This shield closes the drive end of a flameproof motor, carries the bearing and gives our adapter its face. Positions count outward from the housing's end face, on the shaft axis.

- Housing: bore 121 H7, 20 deep, with a lead-in from 122.8 over its first 2.5; four M5 threads on 135, on the centre lines.
- Adapter: seats at +11, 120 across, spigot 80×3, four M6 on 100, on the centre lines.
- Bearing: 47×14, from −20.5 to −34.5. An inner cap with four M4 bolts on 58, at 45°, clamps its outer ring.
- Shaft: 19.95 diameter outside the bearing, with a 1.2 thick circlip against the bearing's inner ring, and a 20×37×7 lip seal.
- Windings begin at −35.

The bearing brings 770 N radial and 320 N axial; test pressure is 10.5 bar. Fixed joints: at least 12.5 long, gap at most 0.15. Shaft joint: at least 25 long, 0.1 to 0.3 on diameter. The rotor's air gap is 0.25. IP55; 3,000 a year.

Spigot, bearing seat and flame bore must share one axis, or the rotor's 0.25 air gap and the shaft's flame gap go uneven. So I turn all three in one chucking, on a sand casting in grey iron.

The spigot is 120.96 across and 19 long. Behind the O-ring groove and end chamfer, 19 − 5.35 − 0.5 = 13.15 of flame path remains. Round the shaft, a 20.2 bore gives a gap of 0.25 over 25. That length has no margin and must be gauged. The lip seal sits outside it.

The bearing seat is 13.8 ± 0.05 deep, so the cap meets the ring before the hub. A seat 13.9 deep would do for a full 14 wide ring. But the ring may be 0.12 narrower, and at 13.88 the cap would stop on the hub and leave the ring 0.02 of play. With the hub's end 0.1 further back, the cap nips every ring by at least 13.88 − 13.85 = 0.03.

Pressure pushes with 1.05 × 11,500 = 12 kN, or 3 kN a screw. The screws sit in four ears outside the adapter's face, with 5.3 of iron under each. The end wall thins to 7; a plate that thin throughout would see 1.24 × 1.05 × 55²/7² = 80 MPa. Bosses behind the M6 holes keep them blind.

CAD program (CadQuery, mm):

```python
"""Drive shield."""

from math import cos, radians, sin
import cadquery as cq

DRAFT = 1.5
PITCH = {2.5: 0.45, 4: 0.7, 5: 0.8, 6: 1, 20: 1.5}
CLEAR = {2.5: 2.9, 4: 4.5, 5: 5.5, 6: 6.6}
DRILL_PAST, POINT = 2.5, 0.3
EDGE_BREAK = 0.3  # chamfer on those cut edges of the castings that a hand meets
FRONT_X = -11
REGISTER_D = 121
REGISTER_L = 19
LEAD_IN = 0.5
EAR_R, EAR_T, SCREW_R = 73.5, -FRONT_X, 67.5
GROOVE_W = 2.65
GROOVE_DEPTH = 1.6
GROOVE_AT = 2.7
FLANGE_D, SPIGOT_D, SPIGOT_H, FLANGE_PCD, FLANGE_DEPTH = 120, 80, 3, 100, 10
STEP_R, STEP_H, DISH_R, DISH_Z, NOSE_R = 64.5, 5, 35.5, 6, 22
EAR_ROOT, EAR_TIP, EAR_HOLE_TURN = (-12, 25), (-6, 18), 15
RECESS_D, RECESS_DEPTH, DRAIN_D, DRAIN_TURN = 9.2, 5.7, 5, 45
DRIVE_NOSE = EAR_T + SPIGOT_H
SPIGOT_PLAY, SKIRT_R, HUB_R, INNER_Z = 0.04, 55, 29, -1  # spigots H7/h7
BEARING = (20, 47, 14)
SHOULDER_D = 41
SEAL, SEAL_DEPTH, SEAL_LEAD = (20, 37, 7), 7.5, (0.4, 1.2)  # radial shaft seal in a DIN 3760 seat
FLAME_D = 20.2
FLAME_L = 25
CAP_D = 68
CAP_PCD = 58
CAP_TURN = 45
CAP_DEPTH = 10
CAP_NIP = 0.2  # more than the 0.12 by which a bearing ring may be narrower
SHOULDER = SEAL_DEPTH + FLAME_L + 2
DRIVE_HUB = (DRIVE_NOSE, SHOULDER, SHOULDER + BEARING[2] - CAP_NIP)


def polar(r, angle):
    return r * cos(radians(angle)), r * sin(radians(angle))


def turned(points, blends=(), radius=2):
    """A solid of revolution about z through (r, z) points, rounded at the blends."""
    sketch = cq.Sketch().polygon([*points, points[0]])
    if blends:
        sketch = (
            sketch.vertices()
            .filter(lambda v: any((v.Center() - cq.Vector(*p)).Length < 0.001 for p in blends))
            .fillet(radius)
            .reset()
        )
    return cq.Workplane("XZ").placeSketch(sketch).revolve(360, (0, 0, 0), (0, 1, 0))


def tapped(d, depth):
    """The room of a blind tapped hole, down from z = 0."""
    core, floor = d - PITCH[d], depth + DRILL_PAST
    return turned([(0, 0), (d / 2, 0), (d / 2, -depth), (core / 2, -depth), (core / 2, -floor), (0, -floor - POINT * core)])


def around(shape, r, z, start=0):
    """Four copies of a shape, spaced evenly about the z axis."""
    places = cq.Workplane(origin=(0, 0, z)).polarArray(r, start, 360, 4)
    return places.eachpoint(lambda place: shape.moved(place), True)


def cut_face(part, level):
    """The flat face at this height."""
    return part.faces("|Z").filter(lambda f: abs(f.Center().z - level) < 0.01).val()


def ear_section(root, tip, r):
    """An ear that spans the angles root at the rim of the flange, and the angles tip at its outside."""
    return (
        cq.Workplane()
        .moveTo(*polar(r, tip[0]))
        .threePointArc(polar(r, (tip[0] + tip[1]) / 2), polar(r, tip[1]))
        .lineTo(*polar(FLANGE_D / 2 - 1, root[1]))
        .lineTo(*polar(FLANGE_D / 2 - 1, root[0]))
        .close()
    )


def shield_inside(nose, _, length):
    """The (r, z) outline of what a shield has inside the frame: bearing hub, wall and spigot"""
    spigot = (REGISTER_D - SPIGOT_PLAY) / 2
    return [(0, nose - length), (HUB_R, nose - length), (HUB_R + 1.5, INNER_Z), (SKIRT_R - 1, INNER_Z), (SKIRT_R, -REGISTER_L),
            (spigot - LEAD_IN, -REGISTER_L), (spigot, LEAD_IN - REGISTER_L), (spigot, 0)]


def shield_bore(nose, shoulder, length):
    """Seal seat, flame bore and bearing seat."""
    relief = SEAL_DEPTH + FLAME_L
    steps = [(SEAL[1], SEAL_LEAD[1], SEAL_DEPTH), (FLAME_D, SEAL_DEPTH, relief), (SHOULDER_D, relief, shoulder), (BEARING[1], shoulder, length - LEAD_IN)]
    bore = [(d / 2, nose - z) for d, *span in steps for z in span]
    return turned([(0, nose), (SEAL[1] / 2 + SEAL_LEAD[0], nose), *bore, (BEARING[1] / 2 + LEAD_IN, nose - length), (0, nose - length)])


def drive_shield_body():
    inside, rim, spigot, lobe = shield_inside(*DRIVE_HUB), FLANGE_D / 2, SPIGOT_D / 2, (CAP_D - CAP_PCD) / 2
    step, dish, hub_z = [(STEP_R, STEP_H), (rim + 0.5, STEP_H)], [(DISH_R - 3, DISH_Z), (NOSE_R + 4, DISH_Z)], inside[0][1]
    body = turned([*inside, (STEP_R + 0.5, 0), *step, (rim, EAR_T), (spigot, EAR_T),
                   (spigot, DRIVE_NOSE - LEAD_IN), (spigot - LEAD_IN, DRIVE_NOSE),
                   (DISH_R, DRIVE_NOSE), *dish, (NOSE_R, DRIVE_NOSE), (0, DRIVE_NOSE)], inside[2:4] + dish, 3)
    body = body.edges("%CIRCLE").filter(lambda e: abs(e.Center().z - STEP_H) < 0.1).fillet(1.5)
    ear = ear_section(EAR_ROOT, EAR_TIP, EAR_R).extrude(EAR_T, taper=DRAFT)
    flange_boss = cq.Solid.makeCone(6.5, 8, 7.5)
    cap_boss = cq.Solid.makeCone(lobe, lobe + 1, -hub_z)
    return (
        body.union(around(ear.val(), 0, 0))
        .union(around(flange_boss, FLANGE_PCD / 2, INNER_Z - 7.5))  # keep the flange holes blind
        .union(around(cap_boss, CAP_PCD / 2, hub_z, CAP_TURN))  # for the bolts of the bearing cap
    )


groove = (
    cq.Workplane(origin=(0, 0, -GROOVE_AT - GROOVE_W))
    .circle(REGISTER_D / 2)
    .circle(REGISTER_D / 2 - GROOVE_DEPTH)
    .extrude(GROOVE_W)
)
cap_hole = tapped(4, CAP_DEPTH).rotate((0, 0, 0), (1, 0, 0), 180)
drain = cq.Workplane(origin=(*polar(SPIGOT_D / 2, DRAIN_TURN), EAR_T)).circle(DRAIN_D / 2).extrude(SPIGOT_H)
front = cq.Workplane(origin=(0, 0, EAR_T))

shield = (
    drive_shield_body()
    .cut(shield_bore(*DRIVE_HUB))
    .cut(groove)
    .cut(around(cap_hole.val(), CAP_PCD / 2, DRIVE_NOSE - DRIVE_HUB[2], CAP_TURN))
    .cut(around(tapped(6, FLANGE_DEPTH).val(), FLANGE_PCD / 2, EAR_T))
    .copyWorkplane(front)
    .polarArray(SCREW_R, 0, 360, 4)
    .cboreHole(CLEAR[5], RECESS_D, RECESS_DEPTH)
    .copyWorkplane(front)
    .polarArray(SCREW_R, EAR_HOLE_TURN, 360, 4)
    .hole(5)  # M5
    .cut(drain)
)

flange = cut_face(shield, EAR_T)
mouths = [wire.Edges()[0] for wire in flange.innerWires() if len(wire.Edges()) == 1]
ear_backs = [e for e in cut_face(shield, 0).outerWire().Edges() if e.positionAt(0.5).Length > SCREW_R]
shield = shield.newObject([*flange.outerWire().Edges(), *mouths, *ear_backs]).chamfer(EDGE_BREAK)

# the rim between the ears
rim_backs = [e for e in cut_face(shield, 0).outerWire().Edges() if e.positionAt(0.5).Length < SCREW_R]
shield = shield.newObject(rim_backs).chamfer(EDGE_BREAK)

result = shield
```
